Shelf for the electronics low in a model glider's pod, reached from above through the canopy opening.

Datum: x behind the nose, y from the centreline, z up from the ground line, in mm.
- It spans between two 3 mm bulkheads, from x 147 to x 240. Each has a central slot 20.3 wide and 3.3 high, its top at z 30.15.
- Inside half width of the shell at z 27: 33.6 at x 147, 37.2 at x 170, 41.8 at x 240. Bond the shelf to the bulkheads, not to the shell.
- A circuit board, 52 long and 44 wide, is centred at x 187, y 0. It stands on four M2 standoffs at 45 × 37 centres, with nuts below.
- A receiver, 20 long and 35 wide, is taped down with its centre at x 227, y −8.
- Total load about 40 g, at up to 5 g.
- 150 sets a year.

The load is only 0.04 × 9.81 × 5 = 2 N, so the tray mainly has to be light and to locate things. I use 3 mm birch plywood, laser-cut, which fills the bulkhead slots with 0.3 mm to spare for lining up.

The sides follow the shell, from about 67 mm wide in front to 83 mm behind, so the tray cannot shift sideways. A tab 20 mm wide at each end passes through its bulkhead.

Under the board I take out a window 34 mm long and 58 mm wide with 8 mm corners. It lies between the two rows of standoffs and leaves 4.3 mm of wood beside each hole. About 8 mm remains along each side at the window's front end, and more behind. The window ends at x 204, so the receiver has an unbroken surface for its tape. The four standoff holes are 2.4 mm, which lets the M2 threads follow the board's own holes.

The model, in FreeCAD:

```python
"""Radio tray. The nose is at x = 0 and x is negative behind it; z = 0 is the tray's underside, 27 mm above the ground line."""

import math
import FreeCAD as App
import Part
from FreeCAD import Vector

HULL = [(0, 1.5, 65.5, 69.5, 67.5), (-4, 4.5, 61, 74, 67), (-12, 9, 53.5, 81, 65), (-30, 16, 42, 93, 62), (-65, 27, 29, 111.5, 59),
        (-110, 37, 17, 129.5, 59), (-170, 46, 7.5, 148, 59), (-215, 49.5, 4.5, 160.5, 59), (-250, 50, 4, 164.5, 59), (-300, 49, 5, 158, 59),
        (-380, 45.5, 8, 146, 59), (-480, 40.5, 11.5, 132, 59), (-600, 35, 14.5, 117.5, 60), (-750, 29.5, 20, 105.5, 61),
        (-880, 25, 26.5, 99, 62), (-970, 20.5, 34, 92.5, 63), (-1020, 16.5, 41.5, 86, 63), (-1040, 14.5, 45, 82.5, 63)]
HULL_FULLNESS = (2.4, 2.2)  # above and below the widest line; 2 is an ellipse
HULL_WALL = 0.5
SIDE_PLAY = 0.12
BOND = 0.19
PLAY = 0.1
HULL_INSIDE = HULL_WALL + BOND
PLY = 3
M2_HOLE = 2.2
TRAY_FORMER_X = -144
LANDING_FORMER_X = -240
RADIO_TRAY_Z = 30
TRAY_TAB = 20
BOARD_AT = (-187, 0)
BOARD_SCREWS = (45, 37)


def between(rows, at):
    """The row of a table at any place along its first column, on a smooth curve through the given rows."""
    rows = sorted(rows)
    k = min(max(sum(r[0] <= at for r in rows) - 1, 0), len(rows) - 2)

    def slope(i, c):
        before, after = [(rows[j + 1][c] - rows[j][c]) / (rows[j + 1][0] - rows[j][0]) for j in (max(i - 1, 0), min(i, len(rows) - 2))]
        a, b = rows[i][0] - rows[max(i - 1, 0)][0], rows[min(i + 1, len(rows) - 1)][0] - rows[i][0]
        return (before * b + after * a) / (a + b)

    h = rows[k + 1][0] - rows[k][0]
    t = (at - rows[k][0]) / h
    return [(1 + 2 * t) * (1 - t) ** 2 * rows[k][c] + t * t * (3 - 2 * t) * rows[k + 1][c] + h * t * (1 - t) * ((1 - t) * slope(k, c) - t * slope(k + 1, c))
            for c in range(1, len(rows[0]))]


def curve(points):
    """A spline with one step of its parameter from point to point."""
    spline = Part.BSplineCurve()
    spline.interpolate(Points=points, Parameters=[float(i) for i in range(len(points))])
    return spline.toShape()


def hull_row(x, wall=0.0):
    """Half width, keel, crown and widest line of the fuselage at x, that far inside its skin."""
    row, ahead = between(HULL, x), between(HULL, x + 0.1)
    width, keel, crown = (v + way * wall * math.hypot(1, (a - v) / 0.1) for v, a, way in zip(row, ahead, (-1, 1, -1)))
    return width - SIDE_PLAY * (wall >= HULL_INSIDE), keel, crown, row[3]


def hull_width(x, z, wall=0.0):
    """Half width of the fuselage at x and the height z."""
    width, keel, crown, widest = hull_row(x, wall)
    n, end = (HULL_FULLNESS[0], crown) if z > widest else (HULL_FULLNESS[1], keel)
    return width * (1 - ((widest - z) / (widest - end)) ** n) ** (1 / n)


def both_ways(size):
    return -size / 2, size / 2


def corners(pitch):
    return [(x, y) for x in both_ways(pitch[0]) for y in both_ways(pitch[1])]


def tray_face(front, back, top, front_tab):
    """A tray that spans the fuselage between two formers, with a tab into each."""
    left = [Vector(x, hull_width(x, top - PLY, HULL_INSIDE), 0) for x in (front + (back - front) * k / 8 for k in range(9))]
    right = [Vector(p.x, -p.y, 0) for p in reversed(left)]
    back_end = Part.makePolygon([
        left[-1],
        Vector(back, TRAY_TAB / 2, 0), Vector(back - PLY, TRAY_TAB / 2, 0),
        Vector(back - PLY, -TRAY_TAB / 2, 0), Vector(back, -TRAY_TAB / 2, 0),
        right[0],
    ])
    front_end = Part.makePolygon([
        right[-1],
        Vector(front, -front_tab / 2, 0), Vector(front + PLY, -front_tab / 2, 0),
        Vector(front + PLY, front_tab / 2, 0), Vector(front, front_tab / 2, 0),
        left[0],
    ])
    return Part.Face(Part.Wire([curve(left)] + back_end.Edges + [curve(right)] + front_end.Edges))


BOARD_HOLES = [(BOARD_AT[0] + x, BOARD_AT[1] + y) for x, y in corners(BOARD_SCREWS)]

tray = tray_face(TRAY_FORMER_X - PLY, LANDING_FORMER_X, RADIO_TRAY_Z, TRAY_TAB).extrude(Vector(0, 0, PLY))

holes = [Part.makeCylinder(M2_HOLE / 2 + PLAY, PLY, Vector(x, y, 0)) for x, y in BOARD_HOLES]
window = Part.makeBox(34, 58, PLY, Vector(BOARD_AT[0] - 34 / 2, BOARD_AT[1] - 58 / 2, 0))
window = window.makeFillet(8, [e for e in window.Edges if e.BoundBox.ZLength > PLY / 2])

result = tray.cut(holes + [window])
Part.show(result)
```
